An underwater vehicle keeps its electronics dry in tubular housings. This lid closes the end that is opened for service.

- Sea pressure 10 MPa outside, air inside.
- Housing: 150 mm outside. Bore 133.4 mm to 13.5 mm deep, then 132 mm from 15.5 to 27 mm. Its end face bears from 134.4 to 149 mm diameter. Four M5 screws pass the wall 9 mm from the end, at 45° to the main axes.
- Screw heads inside the housing begin 29 mm from its end.
- O-ring: 126 × 3.5 mm.
- Three M12 connectors with 22 mm plugs, gripped by hand, and one M12 relief valve with an 18 mm hexagon. All seal on a flat outer face.
- A zinc anode, 40 mm across, on one M5 screw.
- Two housings a vehicle, so twenty lids a year.

Pressure decides the thickness. A simply supported disc sees about 1.24 p (r/t)². With r = 71 mm, a 14 mm plate would reach 320 MPa, beyond the yield of 6061-T6. Leaving the spigot solid makes the lid 40 mm thick and brings this to 39 MPa, or about 80 MPa beside the central hole.

The sea presses the lid home with 10 MPa × 13,700 mm² = 137 kN. The housing's end face takes that at 42 MPa, so the four M5 screws only hold the lid at the surface.

The 26 mm spigot stops 3 mm short of the screw heads inside. Its O-ring lies past the screw holes, in the plain bore.

The relief valve is central. The three connectors sit on a 42 mm radius at 45° steps, which leaves 10 mm between plugs, and the anode takes the free half. Turned from bar; the ports are drilled afterwards.

The model, in CadQuery:

```python
"""Rear lid."""

import math
import cadquery as cq

PITCH = {3: 0.5, 4: 0.7, 5: 0.8, 6: 1, 8: 1.25, 10: 1.5, 12: 1.75, 20: 2.5}
RING_RELIEF = 0.7  # a housing's mouth is so much wider, so that the O-ring passes the screw holes uncut
PORT = 12
BOTTLE = (150, 132)
LID_T = 14
SPIGOT_L = 26
LID_SCREW_Z = 9
LID_RING_Z = 19.5
LID_CORD = 3.5
LID_GROOVE = 4.4
REAR_PORT_R = 42
BOTTLE_VENT = (0, 0)
BOTTLE_ANODE = (0, -38)


def polar(r, degrees):
    return r * math.cos(math.radians(degrees)), r * math.sin(math.radians(degrees))


def tapped(plane, m, reach):
    """Blind threads for screws that reach so far in."""
    return cq.Workplane(plane).circle(m / 2).extrude(-math.ceil(reach + 3.5 * PITCH[m]))


def groove(r, floor, z, width):
    """Profile points of an outside groove, in the direction of rising z."""
    return [(r, z - width / 2), (floor, z - width / 2), (floor, z + width / 2), (r, z + width / 2)]


def spigot(size):
    """Profile points of a spigot with its O-ring groove, from the shoulder to the tip."""
    r = size[1] / 2 - 0.05
    return [(r + RING_RELIEF, 0), (r + RING_RELIEF, LID_SCREW_Z + 4), (r, LID_SCREW_Z + 5), *groove(r, r - 0.78 * LID_CORD, LID_RING_Z, LID_GROOVE),
            (r, SPIGOT_L - 1.5), (r - 0.8, SPIGOT_L)]


def spigot_screws(body, size, z):
    r = size[1] / 2 - 0.05 + RING_RELIEF
    for a in (45, 135, 225, 315):
        plane = cq.Plane(origin=(*polar(r, a), z), xDir=(0, 0, 1), normal=(*polar(1, a), 0))
        body = body.cut(tapped(plane, 5, 8))
    return body


REAR_PLUGS = [polar(REAR_PORT_R, a) for a in (45, 90, 135)]
size = BOTTLE

r = size[0] / 2
piece = (
    cq.Workplane("XZ")
    .polyline([(0, -LID_T), (r - 2, -LID_T), (r, 2 - LID_T), (r, 0), *spigot(size), (0, SPIGOT_L)])
    .close()
    .revolve(360, (0, 0, 0), (0, 1, 0))
)
piece = spigot_screws(piece, size, LID_SCREW_Z)
piece = piece.cut(
    cq.Workplane("XY", origin=(0, 0, -LID_T))
    .pushPoints([*REAR_PLUGS, BOTTLE_VENT])
    .circle(PORT / 2)
    .extrude(LID_T + SPIGOT_L)
)
piece = piece.cut(tapped(cq.Plane(origin=(*BOTTLE_ANODE, -LID_T), xDir=(1, 0, 0), normal=(0, 0, -1)), 5, 8))

result = piece
```
